- Insulation under the hearth of an aluminium melting furnace: the last row of the floor, next to the wall under the charging door.
- The row lies on the steel floor and is 80 thick, level with the floor tiles beside it.
- From the last floor tile to the wall's insulating board it is 199.5 mm, measured at the steel. The board leans away from the tile by 30° from upright.
- The row fills the 1,454 mm between the side walls' boards.
- Castable is poured on top, up to about 1.3 m deep with the precast blocks in it: 1.3 m x 3,000 kg/m³ x 9.81 = 38 kPa. The metal in the hearth is held at 720 °C.
- The row must not settle, or the hearth cracks.
- 20 furnaces a year.

This row must insulate and also bear the hearth for years. Fibre board insulates well but slowly packs down under a steady load, and the hearth would follow it. Insulating firebrick is rigid, and 38 kPa is little for it.

The tile is sawn from a fired slab, so 80 a year need no mould.

- **One sloping edge:** the tile is 199.5 long at the steel and 245.7 on top, cut at 30° to lie against the leaning board. A square edge would leave a wedge 46 mm wide at the top, and the castable would run into it and lead heat to the steel.
- **Other edges square,** to butt against the floor tiles and each other.
- **Width 363.5:** a quarter of the row. A single brick strip 1,454 long would break easily in handling.

The part in OpenSCAD (millimetres):

```openscad
// Toe tile.

$fn = 96;

SHELL_W = 1630;
SHELL_L = 2900;
PLATE = 8;
KNEE_Z = 300;
SLOPE = 30;
FLOOR_BEAM_H = 100;
FLOOR_Z = FLOOR_BEAM_H + PLATE;
INNER_W = SHELL_W - 2 * PLATE;
BOARD_T = 80;
HALF_BOARD_W = INNER_W / 2 - BOARD_T;  // two such lie between the side walls
TILE_L = 300;  // insulating firebrick under the hearth, for it bears the bath
TILE_ROWS = 8;
TILE_LANES = 4;
TILE_W = 2 * HALF_BOARD_W / TILE_LANES;

// Along y, its cold face on z = 0; its ends are bevelled inward by these angles.
module slab(width, length, start = 0, end = 0) {
    rotate([90, 0, 90])
        linear_extrude(height = width)
            polygon([
                [0, 0],
                [length, 0],
                [length - BOARD_T * tan(end), BOARD_T],
                [BOARD_T * tan(start), BOARD_T]
            ]);
}

// inside the door wall
KNEE = KNEE_Z + PLATE * tan(SLOPE / 2);
TOE_Y = SHELL_L - PLATE - (KNEE - FLOOR_Z) * tan(SLOPE);
TILE_Y = PLATE + BOARD_T + TILE_ROWS * TILE_L;  // the row at the door wall's toe
TOE_TILE_L = TOE_Y - BOARD_T / cos(SLOPE) - TILE_Y;

slab(TILE_W, TOE_TILE_L, 0, -SLOPE);
```
